Deck over a transformer, 3,000 a year. It carries the electrical gear and is part of the earth path. Datum: on its top face, midway between the four supports, x right, y back.

- Supports: M4 at x ±62.5, y ±25.
- Rails: M4 at x -69.5 and -21.5, y -86.5; and at x -78 and -62, y 86.5.
- Rectifier below: M4 at (52.5, -79.5).
- Lying capacitor, 51.6 diameter: axis x 43, y -50 to 55; two 7.6 mm ties at y -38 and 40.
- Earth screw: M4 at (-48, -6).
- Wire ties at (12.5, -70), (21.5, -70), (-21, 70).
- Terminals, 17 mm wide, snap over upright bars at y ±99. Slot 2.32 mm; bar edges 26 and 38.5 above the deck. Their 13 mm barbs sit under the bar and must not slide. Four behind, centres from x -34; two in front, from x 4.5.

A screwdriver presses a terminal with 30 N, 12.5 mm out from its bar.

Deck and terminal bars come from one sheet, so the bars are earthed without a joint. The terminals' 2.32 mm slot sets the thickness: 2.28 mm DC01 steel, laser cut, folded and zinc plated.

Each bar is the top of a flange with a window below it. The window's ends stand 0.2 mm from the outer barbs and so hold the row. Its lower edge is 7 mm above the deck, clear of the bend. The narrowest post beside a window is 4.3 mm. If it alone took the screwdriver's 30 N x 12.5 mm, it would see 375 / 3.7, about 100 MPa, below the 140 MPa yield.

The deck runs on beside the flanges as two ears under the rails, with 2.5 mm of relief between ear and flange. Paired slots take the ties. The earth hole is tapped M4; the other screw holes are 4.5 mm.

The model, in FreeCAD:

```python
"""Top plate. The brief's datum is at (0, 0, 164) here."""

import FreeCAD as App
import Part
from FreeCAD import Vector

SIDES = (-1, 1)
LEG = 25
STUD_X = 2.5 * LEG
BEND_R = 1.5
DECK_Z = 164
PLATE_T = 2.28
UNDER_Z = DECK_Z - PLATE_T
FIX_Y = 25
PLATE_LEFT, PLATE_RIGHT, PLATE_Y, PLATE_CHAMFER = -86, 75, 95, 10
EAR_CHAMFER = 3
FLANGE_Y, FLANGE_TOP, WINDOW_Z, RELIEF = 99, 202.5, (171, 190), 2.5
# left, right, ear: a terminal flange, and the ear beside it that carries a rail
EDGES = {-1: (-8.5, 34.5, 120), 1: (-45, 29, 108)}
M4, M4_CLEAR = 4, 4.5
EARTH_STUD = (-48, -6)
WIRE_TIES, WIRE_TIE_SPAN, WIRE_TIE_SLOT = [(12.5, -70), (21.5, -70), (-21, 70)], 9, (3, 5)  # keep wires off the windows' edges
# x, y, length, lift, screws
FRONT_RAIL = (-45.5, -86.5, 70, 0, 48)
REAR_RAIL = (-70, 86.5, 47, 8, 16)  # on two spacers
BLOCK_W = 17
BLOCK_ROWS = {1: (-34, 4), -1: (4.5, 2)}  # first block's middle, and how many
BARB_W = 13
BRIDGE_AT = (52.5, -79.5)
CAN_X = 43
TIE_W = 7.6
TIE_YS = (-38, 40)
TIE_SPAN = 14
TIE_SLOT = 6


def bent(path, t, r):
    """Section of a strip whose middle line follows the path."""
    start, corner, end = path
    u = (corner - start).normalize()
    v = (end - corner).normalize()
    centre = corner + (v - u) * (r + t / 2)
    diagonal = (u - v).normalize()
    outer = r + t
    a, b = start - v * (t / 2), centre - v * outer
    c, d = centre + u * outer, end + u * (t / 2)
    e, f = end - u * (t / 2), centre + u * r
    g, h = centre - v * r, start + v * (t / 2)
    return Part.Face(Part.Wire([
        Part.makeLine(a, b),
        Part.Arc(b, centre + diagonal * outer, c).toShape(),
        Part.makeLine(c, d),
        Part.makeLine(d, e),
        Part.makeLine(e, f),
        Part.Arc(f, centre + diagonal * r, g).toShape(),
        Part.makeLine(g, h),
        Part.makeLine(h, a),
    ]))


def rounded_box(length, width, height, corner, axis, r):
    """Box with its edges along the axis rounded."""
    box = Part.makeBox(length, width, height, corner)
    edges = [e for e in box.Edges if abs(e.tangentAt(e.FirstParameter).dot(axis)) > 0.9]
    return box.makeFillet(r, edges)


def hole(x, y, d):
    return Part.makeCylinder(d / 2, PLATE_T + 2, Vector(x, y, UNDER_Z - 1))


def slot(x, y, length, width):
    corner = Vector(x - length / 2, y - width / 2, UNDER_Z - 1)
    return rounded_box(length, width, PLATE_T + 2, corner, Vector(0, 0, 1), 1)


FLANGE_PATH = [(PLATE_Y, DECK_Z - PLATE_T / 2), (FLANGE_Y, DECK_Z - PLATE_T / 2), (FLANGE_Y, FLANGE_TOP)]
FIXINGS = [(i * STUD_X, j * FIX_Y) for j in SIDES for i in SIDES]
RAIL_SCREWS = [(x + i * screws / 2, y) for x, y, _, _, screws in (FRONT_RAIL, REAR_RAIL) for i in SIDES]
WIRE_TIE_SLOTS = sorted({(x + i * WIRE_TIE_SPAN / 2, y) for x, y in WIRE_TIES for i in SIDES})


def flat_deck():
    """The flat part of the top plate, with its plain holes."""
    outline = []
    for side in SIDES:
        left, _, ear = EDGES[side]
        ear_right = left - RELIEF
        points = [
            (PLATE_LEFT, side * (ear - EAR_CHAMFER)),
            (PLATE_LEFT + EAR_CHAMFER, side * ear),
            (ear_right - EAR_CHAMFER, side * ear),
            (ear_right, side * (ear - EAR_CHAMFER)),
            (ear_right, side * PLATE_Y),
            (PLATE_RIGHT - PLATE_CHAMFER, side * PLATE_Y),
            (PLATE_RIGHT, side * (PLATE_Y - PLATE_CHAMFER)),
        ]
        outline += points[::-side]
    outline = [Vector(x, y, UNDER_Z) for x, y in outline]
    deck = Part.Face(Part.makePolygon(outline + outline[:1])).extrude(Vector(0, 0, PLATE_T))
    holes = [hole(x, y, M4_CLEAR) for x, y in FIXINGS + RAIL_SCREWS + [BRIDGE_AT]]
    holes += [slot(CAN_X + i * TIE_SPAN / 2, y, TIE_SLOT, TIE_W + 1.4) for y in TIE_YS for i in SIDES]
    holes += [slot(x, y, *WIRE_TIE_SLOT) for x, y in WIRE_TIE_SLOTS]
    return deck.cut(holes)


def flange_window(side):
    """Its ends keep the row of terminals in place by their barbs."""
    first, count = BLOCK_ROWS[side]
    length = (count - 1) * BLOCK_W + BARB_W + 2 * 0.2
    corner = Vector(first - BARB_W / 2 - 0.2, side * FLANGE_Y - PLATE_T, WINDOW_Z[0])
    return rounded_box(length, 2 * PLATE_T, WINDOW_Z[1] - WINDOW_Z[0], corner, Vector(0, 1, 0), 0.8)


plate = flat_deck().cut(hole(*EARTH_STUD, M4))
for side, (left, right, _) in EDGES.items():
    section = bent([Vector(left, side * y, z) for y, z in FLANGE_PATH], PLATE_T, BEND_R)
    flange = section.extrude(Vector(right - left, 0, 0))
    plate = plate.fuse(flange.cut(flange_window(side)))

result = plate.removeSplitter()
Part.show(result)
```
